- 200,000 a year of the underside of a small four-rotor drone: it closes body, arms and motor pods, and lands the craft.
- Datum: craft's centre on the ground; y aft, z up; mm. Rotor axes (±40, ±39.5).
- Lower edge of the frame and, at nose, tail and mid-flank, of light diffusers: z 19.2 round the body. The end diffusers' 1 mm webs hang 0.9 behind this shell's rim, 1.25 in from its face. The frame's edge falls along each arm to z 6.6 at pods 15 across and nearly round.
- Frame bosses, 3 across with 1.1 pilots: at (±16.2, ±18), ending at z 18.6; and 12.8 inboard of each rotor, ending at z 14.
- Motor end caps: z 6.8; cooling air must leave here.
- Camera head: 2 mm trunnions on the line y -29, z 12.1, with 5 mm rubber rings at x ±7.45; housing 9.75 wide; tilts from level to 57° down. A post of the frame, ending at z 14.4, stands 0.15 over the head's barrel and keeps the trunnions down in their slots.
- Second camera, 4.6 x 3.6 x 4.4, looks down at y 17.
- Video board, 18 x 30, centre y -5.5, holes (-6.5, -13) and (6.5, 2); runs warm.
- Landing: 30 N over four points.

Landing loads come in at the pods and leave at the body, so this shell must work as the lower half of each arm. I mould it in ABS with 1.1 mm walls.

Each of the eight frame bosses enters a seat of 3.24 mm. The 0.12 mm of play a side lets all eight go in together. Screws, 1.4 x 5 mm, come up through wells from below.

A round foot under each pod takes 7.5 N and keeps the belly 5.5 mm off the ground. A post in each pod stops 0.05 mm short of the motor's end cap and backs it against blows. Four 1.7 mm holes round it let the air out.

The chin has a 10.3 mm slot whose ends stop the tilt. Pockets 4.2 mm wide squeeze the 5 mm rings by 0.4 mm a side, which holds the camera where it is set. The second camera has a walled pocket over its window, and five slots ventilate the video board.

The part in FreeCAD (millimetres):

```python
"""Lower shell."""

import math

import FreeCAD as App
import Part
from FreeCAD import Vector

WALL = 1.1
RIB = 1.0
DRAFT = 1.0
RIB_DRAFT = 0.6
SHUT_OFF = 3.2  # the lean of a window's edge at which the mould's halves shut on each other
PLAY = 0.15  # between two mouldings, or round a bought part
GATE_POCKET = (2.8, 0.6)  # (wide, deep) in the rim, at the tail: it sinks the gate's vestige
ROTOR_X, ROTOR_Y = 40, 39.5
ROTORS = {"front left": (1, -1, -1), "front right": (-1, -1, 1), "rear right": (-1, 1, -1), "rear left": (1, 1, 1)}
BAND_LOW = 19.2
BOTTOM = 5.5
BAND = (14.3, 37.6, 37.6, 16.5)
BELLY = [(BAND_LOW, *BAND), (16.4, 14.15, 37.45, 37.45, 16.4), (13.7, 13.8, 37.1, 37.1, 16.2), (11, 13.1, 36.5, 36.5, 16), (8.5, 12.1, 35.5, 35.5, 15.7),
         (6.6, 10.6, 33.6, 33.6, 14.8), (BOTTOM, 8.6, 31, 31, 13.5)]
WAIST_X = 41.8
WING_START, WING_STEPS = 4, 6
WING = [(5.2, 5.2, 22.3, 21.2, 6.7, 8.0), (4.9, 4.9, 22.3, 20.9, 7.3, 8.8), (4.5, 4.5, 22.3, 20.2, 9.9, 11.3), (4.2, 4.2, 22.4, 20.2, 12.4, 13.6),
        (4.0, 4.0, 22.5, 20.2, 14.2, 15.3), (4.0, 4.2, 22.8, 20.2, 15.5, 16.55), (4.2, 4.9, 23.3, 20.4, 16.3, 17.3), (4.2, 6.1, 23.9, 22, 16.6, 17.6),
        (4.2, 7.0, 24.4, 23.2, 16.7, 17.7), (4.2, 7.2, 24.6, 23.6, 16.7, 17.7), (4.2, 7.2, 24.7, 23.7, 16.7, 17.7), (4.2, 7.2, 24.7, 23.7, 16.7, 17.7),
        (4.2, 7.2, 24.7, 23.7, 16.7, 17.7)]
SHOULDER_W = 2.2
SHOULDER_H = 3
ARM_SEAM = [(-27, BAND_LOW), (-15, 15.3), (-3.5, 6.6)]  # (x from the rotor, z): the seam runs along the arm's lower edge
POD_LOW = ARM_SEAM[-1][1]
POD_FLATS = 15
POD_CORNER = 6.8
POD_BOWL = [(POD_LOW, 0), (5.7, 0.7), (4.4, 2.5), (2.8, 5.4)]  # (z, inset)
BOWL_MITRES = [(0, 1), (0.7, 0.8), (0.9, 0.5), (1, 0.3)]  # (up, in) from each level to the inside, in walls
FOOT_D = 3.2
BOWL_VENTS, BOWL_VENT_D, BOWL_VENT_R = 4, 1.7, 3.5  # outlets for the air that cools the motor
MOTOR_L = 16
MOTOR_Z = 22.4
END_CAP = 0.4
BACKING_D, BACKING_PLAY = 1.8, 0.05  # a post backs the end cap, inside the circle of the leads
PILOT_D = 1.1
PILOT_DEPTH = 3.8
CLEAR_D = 1.8
BOSS_D = 3
WELL_D = 3.1
TOWER_D = 5.15
SPIGOT_PLAY = 0.12  # each of an arm's two bosses enters its tower, so that the arm's halves bend as one box; the play takes up the scatter of two mouldings from arm to arm
ARM_SCREW_X, ARM_SCREW_Z, ARM_TOWER_TOP = -12.8, 14, 15
ROOT_SCREW, ROOT_SCREW_Z = (16.2, 18), 18.6
PIVOT_Y = -29
PIVOT_Z = 12.1
BEZEL = (9.6, 5.9)
JOURNAL_D = 2.2
RING_X = 7.45
RING_POCKET = (2, 4.2)
SLOT_W, SLOT_TOP, SLOT_BACK = 10.3, 13.9, -27.6  # the slot's ends are the tilt's stops
CHEEK_X, CHEEK_TOP = 5.35, PIVOT_Z + 0.95
MODULE = (4.6, 3.6, 4.4)
LENS_HOLE = 3.6
BELLY_CAMERA_Y = 17
BELLY_VENT, BELLY_VENT_Y, BELLY_VENT_PITCH = (7, 1.2), -6, 3
VIDEO_Y = -5.5
VIDEO_Z = 10.2
VIDEO_SCREWS = [(-6.5, -7.5), (6.5, 7.5)]
REST_D = 1.6  # posts that carry a board's other two corners
CORNERS = [(sx, sy) for sx, sy, _ in ROTORS.values()]
ARMS = [App.Placement(Vector(sx * ROTOR_X, sy * ROTOR_Y, 0), App.Rotation(Vector(0, 0, 1), math.degrees(math.atan2(sy, sx)))) for sx, sy in CORNERS]  # x points away from the body


def slope(degrees):
    return math.tan(math.radians(degrees))


def four(x, y):
    return [(sx * x, sy * y) for sx, sy in CORNERS]


def on_arms(shape):
    """Copies of a shape, drawn with the rotor at the origin, on all four arms."""
    return [shape.transformed(arm.toMatrix()) for arm in ARMS]


def post(x, y, root, tip, d, draft=RIB_DRAFT):
    """A round boss or pin along z, d across at its tip and thicker toward its root."""
    length = abs(tip - root)
    base, way = Vector(x, y, root), Vector(0, 0, tip - root)
    if not draft:
        return Part.makeCylinder(d / 2, length, base, way)
    return Part.makeCone(d / 2 + length * slope(draft), d / 2, length, base, way)


def rib(x, y, root, tip, wide, long, draft=RIB_DRAFT):
    """A rib or block along z, wide x long at its tip and thicker toward its root."""
    grow = 2 * abs(tip - root) * slope(draft)
    ends = []
    for z, more in ((root, grow), (tip, 0)):
        u, v = (wide + more) / 2, (long + more) / 2
        ends.append(Part.makePolygon([Vector(x + a * u, y + b * v, z) for a, b in ((-1, -1), (1, -1), (1, 1), (-1, 1), (-1, -1))]))
    return Part.makeLoft(ends, True, True)


def plan(z, half, nose, tail, end, inset=0):
    """The body's outline at one level: straight flanks between two half ellipses."""
    ends = []
    for way, reach in ((1, tail), (-1, nose)):
        center = Vector(0, way * (reach - end), z)
        ellipse = Part.Ellipse(center + Vector(0, way * (end - inset), 0), center + Vector(-way * (half - inset), 0, 0), center)
        ends.append(Part.ArcOfEllipse(ellipse, -math.pi / 2, math.pi / 2))
    a, b = ends
    return Part.Wire([a.toShape(), Part.LineSegment(a.EndPoint, b.StartPoint).toShape(), b.toShape(), Part.LineSegment(b.EndPoint, a.StartPoint).toShape()])


def inward(levels, wall):
    """The levels of the surface that lies wall inside, running past the open rim."""
    if not wall:
        return [(*level, 0) for level in levels]
    way = math.copysign(1, levels[-1][0] - levels[0][0])
    leans = [math.atan2(a[1] - b[1], abs(b[0] - a[0])) for a, b in zip(levels, levels[1:])] + [math.pi / 2]
    rows = [(levels[0][0] - way / 2, *levels[0][1:], wall)]
    for level, before, after in zip(levels[1:], leans, leans[1:]):
        mitre, lean = wall / math.cos((after - before) / 2), (after + before) / 2
        rows.append((level[0] - way * mitre * math.sin(lean), *level[1:], mitre * math.cos(lean)))
    return rows


def belly(wall=0):
    return Part.makeLoft([plan(*level) for level in inward(BELLY, wall)], True, False, False, 8)


def seam_height(x):
    """Height of the seam between frame and lower shell, at x along an arm."""
    arc = Part.Circle(*[Vector(u, v, 0) for u, v in ARM_SEAM])
    return BAND_LOW if x < ARM_SEAM[0][0] else arc.Center.y + math.sqrt(arc.Radius ** 2 - (x - arc.Center.x) ** 2)


def channel(origin, across, near, far, rim, crown, corner):
    """Half of an arm's section: drafted sides from the rim, round shoulders and a flat crown."""
    way, high = math.copysign(1, crown - rim), abs(crown - rim)
    side = high - SHOULDER_H * corner / SHOULDER_W
    lean = slope(DRAFT)
    half = [(0, 0), (lean * side / 2, side / 2), (lean * side, side), (lean * high + corner / 5, high - (high - side) / 5), (lean * high + corner, high)]
    poles = [(-near + u, v) for u, v in half] + [((far - near) / 2, high)] + [(far - u, v) for u, v in half[::-1]]
    points = [origin + across * u + Vector(0, 0, rim + way * v) for u, v in poles]
    curve = Part.BSplineCurve()
    curve.buildFromPolesMultsKnots(points, [4, 1, 1, 1, 1, 1, 1, 1, 4], [float(k) for k in range(9)], False, 3)
    return Part.Wire([curve.toShape(), Part.LineSegment(points[-1], points[0]).toShape()])


def wings(way, wall=0):
    """Both wings, from pod to pod: the part above the seam (way 1) or below it (way -1), and a little past it."""
    bend = (WAIST_X - ROTOR_X + ROTOR_Y) / math.sqrt(2)
    reach = ROTOR_Y * math.sqrt(2) - bend
    sections = []
    for k in range(-2 * WING_STEPS, 2 * WING_STEPS + 1):
        near, far, top, ceiling, bottom, floor = WING[2 * WING_STEPS - abs(k)]
        angle = math.copysign(min(abs(k), WING_STEPS), k) * math.pi / 4 / WING_STEPS
        out = max(abs(k) - WING_STEPS, 0) * (reach - WING_START) / WING_STEPS
        across, along = Vector(-math.cos(angle), math.sin(angle), 0), Vector(math.sin(angle), math.cos(angle), 0)
        origin = Vector(WAIST_X, 0, 0) + across * bend + along * math.copysign(out, k)
        past = (1.5 if way > 0 else 3) + wall
        skin, room = (top, ceiling) if way > 0 else (bottom, floor)
        grow = past * slope(DRAFT) - wall
        sections.append(channel(origin, across, near + grow, far + grow, seam_height(out - reach) - way * past, skin + (room - skin) * wall / WALL, SHOULDER_W - 0.6 * wall))
    wing = Part.makeLoft(sections, True, False, False, 8)
    return [wing, wing.rotated(Vector(0, 0, 0), Vector(0, 0, 1), 180)]


def above_seam():
    """All that lies above the seam between frame and lower shell."""
    seam = [Vector(x, -10, z) for x, z in ARM_SEAM]
    rest = Part.makePolygon([seam[-1], Vector(14, -10, POD_LOW), Vector(14, -10, BAND_LOW), seam[0]])
    drop = Part.Face(Part.Wire([Part.Arc(*seam).toShape(), *rest.Edges])).extrude(Vector(0, 20, 0))
    drop = drop.common(rib(-10, 0, BAND_LOW, POD_LOW, 45, 18, SHUT_OFF))  # the steps beside an arm lean
    space = Part.makeBox(200, 200, 60, Vector(-100, -100, BAND_LOW))
    return space.multiFuse(on_arms(drop))


def pod_plan(z, inset):
    half, corner = POD_FLATS / 2 - inset, POD_CORNER - inset
    flat = half - corner
    level = Vector(0, 0, z)
    edges = []
    for degrees in (45, 135, 225, 315):
        angle = math.radians(degrees)
        out, side = Vector(math.cos(angle), math.sin(angle), 0), Vector(-math.sin(angle), math.cos(angle), 0)
        start, end = level + out * half - side * flat, level + out * half + side * flat
        middle = level + (out + side) * (flat + corner / math.sqrt(2))
        edges.append(Part.LineSegment(start, end).toShape())
        edges.append(Part.Arc(end, middle, level + side * half + out * flat).toShape())
    return Part.Wire(edges)


def pilot(x, y, mouth, way, depth=PILOT_DEPTH):
    """A drafted hole for a thread-forming screw, PILOT_D across halfway along its thread."""
    return post(x, y, mouth, mouth + way * depth, PILOT_D + (PILOT_DEPTH - 2 * depth) * slope(DRAFT), DRAFT)


def camera_seat():
    """A cheek with the slot for a trunnion, and beside it the round-bottomed pocket that squeezes the trunnion's O-ring."""
    outer = RING_X + RING_POCKET[0] / 2 + RIB
    seat = rib((CHEEK_X + outer) / 2, PIVOT_Y, BOTTOM, CHEEK_TOP, outer - CHEEK_X, RING_POCKET[1] + 2 * RIB)
    seat = seat.cut(rib(RING_X, PIVOT_Y, CHEEK_TOP, PIVOT_Z + 0.4, *RING_POCKET, 20))
    up = Vector(0, 0, 2)
    for start, long, wide in ((0, RING_X, JOURNAL_D), (RING_X - RING_POCKET[0] / 2, *RING_POCKET)):
        a, b = Vector(start, PIVOT_Y - wide / 2, PIVOT_Z), Vector(start, PIVOT_Y + wide / 2, PIVOT_Z)
        arc = Part.Arc(a, Vector(start, PIVOT_Y, PIVOT_Z - wide / 2), b).toShape()
        slot = Part.Face(Part.Wire([arc, *Part.makePolygon([b, b + up, a + up, a]).Edges]))
        seat = seat.cut(slot.extrude(Vector(long, 0, 0)))
    return seat


def pod_bowl(wall=0):
    """The bottom of a pod, and the strip of its wall that lies under the arm."""
    levels = [(POD_LOW + 6 + wall, wall - 0.1)]
    levels += [(z + wall * rise, inset + wall * step) for (z, inset), (rise, step) in zip(POD_BOWL, BOWL_MITRES)]
    bowl = Part.makeLoft([pod_plan(z, inset) for z, inset in levels], True, True)
    if not wall:
        center = Vector(0, 0, FOOT_D / 2)
        ball = Part.makeSphere(FOOT_D / 2, center, Vector(0, 0, 1), -90, 0, 360)
        neck = Part.makeCone(FOOT_D / 2, FOOT_D / 2 + 0.15, POD_BOWL[-1][0] - FOOT_D / 2, center)
        bowl = bowl.multiFuse([neck, ball])
    return bowl


def bowl_fittings():
    """The post that backs a motor's end cap, and two lugs that centre the bowl in its pod."""
    backing = post(0, 0, POD_BOWL[-1][0] + 0.8, MOTOR_Z - MOTOR_L + END_CAP - BACKING_PLAY, BACKING_D, 2 * DRAFT)
    lug = rib(POD_FLATS / 2 - WALL - PLAY - RIB / 2, 0, POD_LOW - 0.9, POD_LOW + 1.5, RIB, 1.4)
    return [backing] + [lug.rotated(Vector(0, 0, 0), Vector(0, 0, 1), angle) for angle in (-45, 45)]


def bowl_vents():
    vents = []
    for k in range(BOWL_VENTS):
        angle = math.radians(45 + k * 360 / BOWL_VENTS)
        base = Vector(BOWL_VENT_R * math.cos(angle), BOWL_VENT_R * math.sin(angle), POD_BOWL[-1][0])
        vents += on_arms(Part.makeCylinder(BOWL_VENT_D / 2, POD_LOW - POD_BOWL[-1][0] - 0.8, base))
    return vents


def chin_slot():
    """The arched slot in which the camera tilts."""
    corners = [(-SLOT_W / 2 - 0.15, 0), (SLOT_W / 2 + 0.15, 0), (SLOT_W / 2 - 0.05, SLOT_TOP), (-SLOT_W / 2 + 0.05, SLOT_TOP)]
    arch = Part.makePolygon([Vector(x, SLOT_BACK, z) for x, z in corners + corners[:1]])
    slot = Part.Face(arch).extrude(Vector(0, -14, 0))
    top = [e for e in slot.Edges if e.CenterOfMass.z > SLOT_TOP - 0.01 and e.Length > SLOT_W]
    return slot.makeFillet(BEZEL[1] / 2, top)


def belly_holes():
    """The lower camera's window and the video board's vents."""
    low, deep = BOTTOM - 0.5, WALL + 0.5
    r = BELLY_VENT[1] / 2
    h = BELLY_VENT[0] / 2 - r
    a, b, c, d = Vector(-h, -r, low), Vector(h, -r, low), Vector(h, r, low), Vector(-h, r, low)
    outline = Part.Wire([
        Part.LineSegment(a, b).toShape(),
        Part.Arc(b, Vector(h + r, 0, low), c).toShape(),
        Part.LineSegment(c, d).toShape(),
        Part.Arc(d, Vector(-h - r, 0, low), a).toShape(),
    ])
    vent = Part.Face(outline).extrude(Vector(0, 0, deep))
    window = Part.makeCylinder(LENS_HOLE / 2, deep, Vector(0, BELLY_CAMERA_Y, low))
    return [window] + [vent.translated(Vector(0, BELLY_VENT_Y + k * BELLY_VENT_PITCH, 0)) for k in range(-2, 3)]


def screw_well(x, y, top):
    """The well for a screw's head and the hole for its shank, under a boss that ends at top."""
    return post(x, y, 0, top - WALL, WELL_D).fuse(post(x, y, top - WALL, top, CLEAR_D, 0))


def screw_wells():
    return [screw_well(x, y, ROOT_SCREW_Z) for x, y in four(*ROOT_SCREW)] + on_arms(screw_well(ARM_SCREW_X, 0, ARM_SCREW_Z))


def gate_pocket(rim, way):
    """The pocket at the tail in a shell's rim, sunk upward (way 1) or downward (way -1)."""
    return rib(0, BAND[2] - WALL, rim - way * PLAY, rim + way * GATE_POCKET[1], GATE_POCKET[0], 2 * WALL, 3 * SHUT_OFF)


def spigot_seat(x, y, floor, top):
    """The recess in a tower's top that takes a boss of the frame, with its lead-in."""
    return post(x, y, top, floor, BOSS_D + 2 * SPIGOT_PLAY, DRAFT).fuse(post(x, y, top, top - 0.3, BOSS_D, 40))


def make_lower_shell():
    floor = BOTTOM + WALL
    video = [(x, VIDEO_Y + y) for x, y in VIDEO_SCREWS]

    fittings = [post(way * x, y, BOTTOM, VIDEO_Z, BOSS_D if way > 0 else REST_D) for x, y in video for way in (1, -1)]
    seat = camera_seat()
    fittings += [seat, seat.mirror(Vector(0, 0, 0), Vector(1, 0, 0))]
    block = rib(0, BELLY_CAMERA_Y, BOTTOM, floor + 2.5, MODULE[0] + 2 * WALL, MODULE[1] + 2 * WALL)
    wide, long = MODULE[0] + PLAY, MODULE[1] + PLAY
    fittings.append(block.cut(Part.makeBox(wide, long, 4, Vector(-wide / 2, BELLY_CAMERA_Y - long / 2, floor))))
    within = belly(WALL / 2)
    fittings = [fitting.common(within) for fitting in fittings]

    tower = post(ARM_SCREW_X, 0, POD_LOW, ARM_TOWER_TOP, TOWER_D - 0.1).transformed(ARMS[0].toMatrix())
    tower = tower.common(wings(-1, WALL / 2)[0])

    shell = belly().multiFuse(wings(-1))
    shell = shell.multiFuse(on_arms(pod_bowl()))
    shell = shell.cut(belly(WALL))
    shell = shell.cut(wings(-1, WALL))
    shell = shell.cut(on_arms(pod_bowl(WALL)))
    shell = shell.cut(above_seam())
    shell = shell.multiFuse(fittings)
    shell = shell.multiFuse([tower.transformed((arm * ARMS[0].inverse()).toMatrix()) for arm in ARMS])
    shell = shell.multiFuse([post(x, y, ROOT_SCREW_Z - WALL - 0.3, BAND_LOW, TOWER_D - 0.1) for x, y in four(*ROOT_SCREW)])
    shell = shell.cut([spigot_seat(x, y, ROOT_SCREW_Z, BAND_LOW) for x, y in four(*ROOT_SCREW)] + on_arms(spigot_seat(ARM_SCREW_X, 0, ARM_SCREW_Z, ARM_TOWER_TOP)))
    shell = shell.multiFuse([copy for fitting in bowl_fittings() for copy in on_arms(fitting)])
    shell = shell.cut([chin_slot(), *belly_holes(), *bowl_vents(), gate_pocket(BAND_LOW, -1)])
    shell = shell.cut(screw_wells() + [pilot(x, y, VIDEO_Z, -1) for x, y in video])
    return shell.removeSplitter()


result = make_lower_shell()
Part.show(result)
```
